A pool robot must hang level in the water. A float behind its left side lifts that corner, and this part balances it from inside the right cover.

Datum: the floor under the robot's centre; x points right, y to the rear, z up.

- Lift in fresh water: at least 0.9 N, net of its own weight.
- It is held by one round peg of the cover, 13 mm across at its tip and slightly thicker at its root. The peg's axis lies along x at y = 18, z = 163, and its tip is at x = 145.
- Room: x from 144 to 177 and z from 134 to 186. In y it is ±57 up to x = 155, ±51 at x = 168 and ±36 at x = 177.
- It is pushed on by hand from the inside, and must not turn or work loose.
- Permanently under water, to 3 m depth.

To lift 0.9 N the part needs a little over 100 cm³ of something very light that takes up no water. Closed-cell foam at about 0.135 g/cm³ does it. A hollow moulding would need a welded seam that could leak.

The block is 108 x 47 mm at its inner face and 29 mm deep. It narrows slowly over the first 21 mm, then quickly to 68 x 39 mm, as the cover's skin closes in. That gives about 124 cm³ and a net lift of 0.000124 x 865 x 9.81 = 1.05 N.

A 12.6 mm hole runs right through at the peg. It is 0.4 mm smaller than the peg's tip, so the foam grips without glue, and the skin round the block keeps it from turning. All outer faces narrow one way, and the foam gives enough to slip off the straight pin that forms the hole, so it is pressed from a weighed charge in a plain two-part mould. The four corners along its depth have a 6 mm radius.

CAD program (build123d, mm):

```python
"""Side float. In the right waist, to balance the rear float on the left.

Drawn lying on its inner face: x, y and z here are the robot's y, z - 163 and x - 148.
"""

import math
from build123d import *

FINE_DRAFT = 0.6
CUT = Mode.SUBTRACT
FLOAT_PEG = (18, 163)
FLOAT_PEG_D = 13


def poly(points, r=0):
    """A polygon with all corners rounded by r; a point (x, y, radius) rounds its own corner."""
    corners = [tuple(p)[:2] for p in points]
    face = Face(Wire.make_polygon(corners))
    face = face if face.normal_at().Z > 0 else Face(Wire.make_polygon(corners[::-1]))
    for x, y, radius in (p for p in map(tuple, points) if len(p) > 2 and p[2]):
        face = face.fillet_2d(radius, [face.vertices().sort_by_distance((x, y))[0]])
    return face.fillet_2d(r, face.vertices()) if r else face


def rect(x0, x1, y0, y1, r=0):
    return poly([(x0, y0), (x1, y0), (x1, y1), (x0, y1)], r)


def polar(r, angle):
    return r * math.cos(math.radians(angle)), r * math.sin(math.radians(angle))


def level(z, x=0, y=0, turn=0):
    return Plane((x, y, z), x_dir=(*polar(1, turn), 0), z_dir=(0, 0, 1))


def pattern(solid, at, mode=Mode.ADD):
    copies = [plane.location * s for plane in (at if isinstance(at, list) else [at]) for s in solid.solids()]
    if mode != Mode.PRIVATE:
        add(copies, mode=mode)
    return copies[0] if len(copies) == 1 else copies


def spin(points, at=Plane.XY, mode=Mode.ADD):
    """Revolves an outline of (r, z) about the normal of each plane."""
    return pattern(revolve(Plane.XZ * poly(points), Axis.Z, mode=Mode.PRIVATE), at, mode)


def post(d, at, height, draft=FINE_DRAFT, mode=Mode.ADD):
    """A round boss, d across at its root."""
    return spin([(0, 0), (d / 2, 0), (d / 2 - lean(height, draft), height), (0, height)], at, mode)


def bore(d, at, depth, draft=0):
    """A hole, d across at its mouth."""
    return post(d, at, depth, draft, CUT)


def lean(height, draft=FINE_DRAFT):
    return abs(height) * math.tan(math.radians(draft))


def ruled(sketches, mode=Mode.ADD):
    return loft(sketches, ruled=True, mode=mode).solid()


with BuildPart() as block:
    ruled([level(z) * rect(-half, half, low, high, 6) for z, half, low, high in ((-2, 54, -27, 20), (19, 50, -26, 19), (27, 34, -25, 14))])
    bore(FLOAT_PEG_D - 0.4, level(-2, FLOAT_PEG[0]), 30)

result = block.part
```
